- Design the knob by which an operator, often in wet gloves, turns a latch on the door of a chemical cabinet.
- Datum: the door's outer face, on the latch's axis.
- Door: 10 mm thick, with a 12 mm hole. The knob turns in it and bears on the outer face.
- Pawl: on the same axis inside the cabinet, from 10 to 35 mm behind the datum, with a 12 mm bore. An M4 set screw points at the axis from one side, 30 mm behind the datum; its tip ends 5 mm from the axis.
- Motion: a quarter turn, stopped by the pawl. Torque is about 0.5 N m, an estimate to be tested.
- The squeezed door gasket pushes the door outward, which pulls the knob away from the pawl.
- The inner end stands in fumes of HCl, HF, KOH or H2O2; the outer end gets splashes.
- Quantity: 160 a year, without moulds.

One piece has to pass from a gloved hand through the door to the pawl, with its inner end in acid fumes. I turn it from PVC bar, which needs no coating there.

- **Stem:** 11.9 mm, so it turns freely in the 12 mm hole and slides into the pawl. It ends 37 mm behind the door's outer face, 2 mm past the pawl.
- **Flat:** it covers the last 12 mm of the stem, 5 mm from the axis, exactly where the brief has the set screw's tip. The stem slides in past the screw and can't turn, so the screw meets its hole.
- **Hole:** 4.2 mm across and 8 mm deep from the flat, 30 mm behind the door's outer face. The set screw is turned into it, and its side holds the stem.
- **Shoulder:** a 20 mm neck bears on the door and stops the knob from being drawn through the hole.
- **Grip:** 30 mm across, with eight flutes 1.5 mm deep, so that wet gloves don't slide.

The flat runs out at the stem's end, so without the hole only the set screw's grip would resist the gasket's pull. PVC creeps under the screw's tip, so the grip would fade while the gasket goes on pulling, and the door could come open.

I take the pull as 200 N, an estimate to be tested. Past the screw's bevelled tip, 7.25 mm of its side bears on the PVC. That makes 200 / (4 × 7.25) = 7 MPa on average, and about four times that, 28 MPa, at the hole's mouth, because the screw tips. PVC yields at about 50 MPa. In a hole only 2 mm deep, 1.25 mm would bear, with 40 MPa on average. How far the PVC creeps round the screw still needs a long test on a closed door.

I ask the pawl's designer for a set screw 16 mm long, turned in until its tip is 3 mm past the axis. That leaves 7 mm of its thread in the pawl.

The model, in CadQuery:

```python
"""Latch knob."""

import cadquery as cq

SHEET = 12
GASKET_GAP = 3
DOOR_T = 10
DOOR_FACE = -GASKET_GAP - DOOR_T
LATCH_STEM = 12
LATCH_NECK = 5
LATCH_FLAT_L = 12
LATCH_FLAT = LATCH_STEM / 2 - 1
PAWL_T = 10
SCREW_HOLE_D = 4.2
SCREW_HOLE_DEPTH = 8

inside, stem = SHEET - DOOR_FACE, LATCH_STEM / 2 - 0.05

knob = (
    cq.Workplane("XZ")
    .polyline([
        (0, -inside - LATCH_FLAT_L),
        (stem, -inside - LATCH_FLAT_L),
        (stem, 0),
        (10, 0),
        (10, LATCH_NECK),
        (15, LATCH_NECK + 2),
        (15, 22),
        (0, 22),
    ])
    .close()
    .revolve(360, (0, 0), (0, 1))
    .faces("<Z").edges().chamfer(0.5)
    .faces(">Z").edges().chamfer(3)
)

flutes = (
    cq.Workplane("XY", origin=(0, 0, LATCH_NECK))
    .polarArray(16.5, 0, 360, 8)
    .circle(6 / 2)
    .extrude(22 - LATCH_NECK)
)

flat = (
    cq.Workplane("XY", origin=(-LATCH_STEM, 0, -inside - LATCH_FLAT_L))
    .box(LATCH_STEM - LATCH_FLAT, 2 * LATCH_STEM, LATCH_FLAT_L, centered=(False, True, False))
)

# The side of the pawl's set screw holds the stem here
screw_hole = (
    cq.Workplane("YZ", origin=(-LATCH_FLAT, 0, -inside - PAWL_T / 2))
    .circle(SCREW_HOLE_D / 2)
    .extrude(SCREW_HOLE_DEPTH)
)

result = knob.cut(flutes).cut(flat).cut(screw_hole)
```
